Inside each of the robot's four flippers a toothed belt needs a driving wheel. That makes 8 a year.

Zero is the inner face of the flipper's inner plate; measure outward. A bearing boss of 33 diameter stands up to 2. The driving shaft is 20 in diameter with two flats 18 apart, from 2.6 to its end at 10. A lever that moves with the flipper, not with the shaft, passes at 11.

The belt is 15 wide, from 0.5 to 15.5. Its band is 3 thick, with 42 teeth at 13.78 pitch along the band's middle. The teeth are 5.5 deep with round tips of 2.7 radius and 15 degree flanks. It runs round this wheel and an equal idler 158.5 away. The wheel may have to pass 1.6 N m, in dust, and should slide on by hand.

The belt settles the rim: 42 teeth at 13.78 round two equal wheels 158.5 apart leave 19 grooves on each, on a diameter of 80.4. I cut the grooves 0.5 larger than the teeth all round, so grit and a stretched belt don't bind.

The lever limits the width. The wheel runs from 0.6 to 10.6, which drives 10 of the belt's 15. A recess 35 across and 2 deep clears the bearing boss.

Two flats in the bore take the torque, with 0.1 of play on each side. At 1.6 N m their edges press the plastic at about 17 MPa, which PETG stands, so no metal hub is needed. Six spokes, 4 wide, join the hub to a rim that is 2 thick under the grooves. It is printed with the outer face on the bed and eight wall lines, which make the rim and spokes nearly solid.

CAD program (CadQuery, mm):

```python
"""Sprocket. On the wheel shaft's flats. z counts outward from the robot's middle plane; the brief's zero, the inner plate's face toward this wheel, is at z = 101"""

import math
import cadquery as cq

FLIPPER_SPAN = 160
SLIP = 0.2
FLIPPER_IN = 98
PLATE_T = 3
CORE_IN = FLIPPER_IN + PLATE_T
FLATS_IN = 103.6
LEVER_IN = 112
B6804 = (20, 32, 7, 23.8)
B6704 = (20, 27, 4, 22.4)
BAND, TOOTH_FLANK, GROOVE_PLAY = 3, 15, 0.5
ECCENTRIC = 1.5  # of the idler's axle; drawn at its shortest, it takes up 6 of belt


def track_sizes(span, teeth, grooves, **more):
    """A track as fitted: one pitch along the middle of its band, on the straights and on the wheels."""
    pitch = 2 * span / (teeth - grooves)
    middle = grooves * pitch / (2 * math.pi)
    return dict(grooves=grooves, inner=middle - BAND / 2, **more)


BELT = track_sizes(FLIPPER_SPAN - ECCENTRIC, teeth=42, grooves=19, tip=2.7, depth=5.5)
FLATS_AF = 18


def flatted(d, y0, y1, z0, z1):
    """A round bar cut off below y0 and above y1."""
    plane = cq.Workplane("XY", origin=(0, 0, z0))
    slab = plane.center(0, (y0 + y1) / 2).rect(2 * d, y1 - y0).extrude(z1 - z0)
    return plane.circle(d / 2).extrude(z1 - z0).intersect(slab)


def polar(r, degrees):
    return r * math.cos(math.radians(degrees)), r * math.sin(math.radians(degrees))


def track_tooth(size, more=0):
    """A tooth with straight flanks and a round tip, which points to -x from the band's inner face."""
    r, centre = size["tip"] + more, size["tip"] - size["depth"]
    x, y = polar(r, 90 + TOOTH_FLANK)
    root = y + (1 - centre - x) * math.tan(math.radians(TOOTH_FLANK))
    return (
        cq.Workplane("XY")
        .moveTo(centre + x, y)
        .threePointArc((centre - r, 0), (centre + x, -y))
        .lineTo(1, -root)
        .lineTo(1, root)
        .close()
    )


def sprocket_body(size, z0, z1):
    plane = cq.Workplane("XY", origin=(0, 0, z0))
    groove = track_tooth(size, GROOVE_PLAY).extrude(z1 - z0).val()
    grooves = plane.polarArray(size["inner"], 0, 360, size["grooves"]).eachpoint(lambda loc: groove.moved(loc))
    return (
        plane.circle(size["inner"])
        .extrude(z1 - z0)
        .cut(grooves)
        .edges("|Z")
        .filter(lambda e: math.hypot(e.Center().x, e.Center().y) > size["inner"] - 0.01)
        .fillet(1)
    )


def spoke_windows(hub, rim, count, spoke, z0, z1):
    """The openings between a wheel's spokes."""
    plane = cq.Workplane("XY", origin=(0, 0, z0))
    spokes = plane.polarArray((hub + rim) / 2, 0, 360, count).rect(rim - hub + 2, spoke).extrude(z1 - z0)
    return plane.circle(rim).circle(hub).extrude(z1 - z0).cut(spokes).edges("|Z").fillet(2)


z0, z1 = CORE_IN + 0.6, LEVER_IN - 0.4
recess = cq.Workplane("XY", origin=(0, 0, z0)).circle((B6704[1] + 8) / 2).extrude(FLATS_IN - z0)

result = (
    sprocket_body(BELT, z0, z1)
    .cut(recess)
    .cut(flatted(B6804[0] + SLIP, -FLATS_AF / 2 - 0.1, FLATS_AF / 2 + 0.1, z0, z1))
    .cut(spoke_windows(19.5, 32.2, 6, 4, z0, z1))
)
```
